The vertical ball screw of our dispensing robot runs in a pair of bearings, 22 mm outside diameter, sunk in a block. Their outer rings stand 0.3 mm proud of its top. Design the piece that keeps them down; we build 300 robots a year.

From the screw's axis: the outer ring's face runs from about 18 to 22 mm diameter. A lock nut, 13 mm across flats, turns in the middle. The block has four M3 threads on a 22 mm square. A turning pulley hub starts 7 mm above the block, and a motor bracket can come within 22 mm on one side. If the tool is driven down onto something solid, the screw pushes up with as much as 680 N. It sits under a cover, dry, with a little grease.

A flat plate is all this needs, laser cut from 1.9 mm steel, tumbled and zinc plated. It is 32 mm square with 4 mm corners, so its edge stays 6 mm from the motor bracket at its nearest.

The 18 mm bore covers the whole face of the outer ring, and nothing that turns: the lock nut measures 15 mm over its corners and keeps 1.5 mm of room all round. Because the rings stand 0.3 mm proud, the plate bears on them before it reaches the block, so the screws clamp the bearings and not just the plate.

An upward push of 680 N is 170 N on each of the four M3 screws, which is light duty. With low button heads the whole stack ends about 3.9 mm above the block, well under the pulley.

The model, in FreeCAD:

```python
"""Bearing cap."""

import FreeCAD as App
import Part
from FreeCAD import Vector

THICK = 1.9
PLATE_16 = 15.88
CLEARANCE = {3: 3.4, 4: 4.5, 5: 5.5, 6: 6.6}
BEARING_LIP = 18


def grid(xs, ys, zs):
    return [(x, y, z) for x in xs for y in ys for z in zs]


def both(size, middle=0):
    return (middle - size, middle + size)


def disc(d, start, end, at=(0, 0)):
    return Part.makeCylinder(d / 2, abs(end - start), Vector(at[0], at[1], min(start, end)))


def bore(shape, d, start, end, at=((0, 0),)):
    return shape.cut([disc(d, start, end, p) for p in at])


CAP_POINTS = grid(both(11), both(11), [PLATE_16])

cap = Part.makeBox(32, 32, THICK, Vector(-16, -16, 0))
corners = [e for e in cap.Edges if e.BoundBox.ZLength > THICK / 2]
cap = cap.makeFillet(4, corners)
cap = bore(cap, BEARING_LIP, 0, THICK)
cap = bore(cap, CLEARANCE[3], 0, THICK, CAP_POINTS)

result = cap
Part.show(result)
```
